- Carries a sticky-treaded tyre on the end of a driven axle and passes the torque to it.
- Datum: the tyre's middle plane, outward positive.
- Axle: 0.48 across with a flat 0.12 from its centre, ending at +0.8.
- Inboard, at −1.0, lie the body's side and a ball bearing flush with it. The hub locates the axle against the bearing's inner ring, 0.85 across. It may not touch the outer ring, whose bore is 1.15.
- Tyre: round bead of 1.42 cord, 4.16 inside.
- Torque: 0.85 mNm at peak, which one wheel may have to take alone.
- Room outward to +0.8, where the robot's width of 10 ends.
- Forty a year, for indoor use.

I make the hub a printed resin disc, 4.6 across and 1.6 wide. A boss 1 across and 0.2 long reaches in to the bearing. It covers the inner ring, stays inside the 1.15 bore, and holds the disc 0.2 off the body.

The torque goes through a bond. The bore is broached to 0.5 with a flat over its whole 1.7 length. The axle's flat leaves two thirds of its round to the glue. With one wheel taking everything, the glue bears 0.85 / (2/3 × π × 0.48 × 1.7 × 0.24) = 2.1 MPa, and the flat stands behind it. A close shaft would push the epoxy out ahead of it, so two flutes 0.05 deep keep some in the bore. A shallow cone at the outer face holds a ring of glue round the axle's end.

The tyre's groove has the bead's own radius, 0.71, and is 4.24 across at its bottom. The tyre is therefore slightly stretched and sits tight. At a friction of 0.5 that alone grips with only about 0.7 mNm, so the tyre is also bonded in its groove with cyanoacrylate.

The model, in build123d:

```python
"""Driven hub."""

import math
from build123d import *

WIDTH = 10
LINK_WIDTH = 6.4
SHAFT_BORE = 0.5  # as broached
SHAFT_FLAT = 0.12  # depth of the bore's flat
SHAFT_CHAMFER = 0.05
FLUTE_D, FLUTE_DEPTH, FLUTE_ANGLE = 0.16, 0.05, 135  # two flutes keep epoxy in the bore while the shaft goes through
BOSS_D = 1  # it stops on the bearing's inner ring and clears the outer one
TYRE_D, TYRE_CORD = 7, 1.42  # across the tyre, and its bead's cord
TYRE_SEATING = 0.04  # it flattens so far in its groove
HUB_D = 4.6
HUB_WIDTH = 1.6
HUB_EDGE = 0.05
GLUE_WELL_D = 0.9  # round the axle's end
WHEEL_GAP = (WIDTH - LINK_WIDTH) / 2 - HUB_WIDTH
BEAD_R = (TYRE_D - TYRE_CORD) / 2
SIDES = (-1, 1)
UP = (Align.CENTER, Align.CENTER, Align.MIN)
DOWN = (Align.CENTER, Align.CENTER, Align.MAX)


def polar(r, degrees):
    return r * math.cos(math.radians(degrees)), r * math.sin(math.radians(degrees))


def flatted_round(d, flat=SHAFT_FLAT):
    """Section of a shaft or of its hole; the flat looks along +x."""
    with BuildSketch() as section:
        Circle(d / 2)
        with Locations((d / 2 - flat, 0)):
            Rectangle(d, d, align=(Align.MIN, Align.CENTER), mode=Mode.SUBTRACT)
    return section.sketch


def shaft_hole(length):
    """Room for a shaft, from z = 0 up: the broached bore with its flat, a lead-in at each end, and the flutes for the epoxy."""
    with BuildPart() as hole:
        extrude(flatted_round(SHAFT_BORE), amount=length)
        for mouth in (Plane.XY, Plane((0, 0, length), x_dir=(1, 0, 0), z_dir=(0, 0, -1))):
            loft([mouth * flatted_round(SHAFT_BORE + 2 * SHAFT_CHAMFER), mouth.offset(SHAFT_CHAMFER) * flatted_round(SHAFT_BORE)])
        with Locations(*[polar(SHAFT_BORE / 2 + FLUTE_DEPTH - FLUTE_D / 2, side * FLUTE_ANGLE) for side in SIDES]):
            Cylinder(FLUTE_D / 2, length, align=UP)
    return hole.part


def hub_blank():
    """A disc with a round groove for the tyre's bead; its outer face looks along +z."""
    with BuildPart() as blank:
        Cylinder(HUB_D / 2, HUB_WIDTH)
        chamfer(blank.edges().filter_by(GeomType.CIRCLE), HUB_EDGE)
        Torus(BEAD_R + TYRE_SEATING, TYRE_CORD / 2, mode=Mode.SUBTRACT)
    return blank.part


with BuildPart() as hub:
    add(hub_blank())
    with Locations((0, 0, -HUB_WIDTH / 2 - WHEEL_GAP)):
        Cylinder(BOSS_D / 2, WHEEL_GAP, align=UP)
        add(shaft_hole(HUB_WIDTH + WHEEL_GAP), mode=Mode.SUBTRACT)
    with Locations((0, 0, HUB_WIDTH / 2)):
        Cone(0, GLUE_WELL_D / 2, GLUE_WELL_D / 4, align=DOWN, mode=Mode.SUBTRACT)

result = hub.part
```
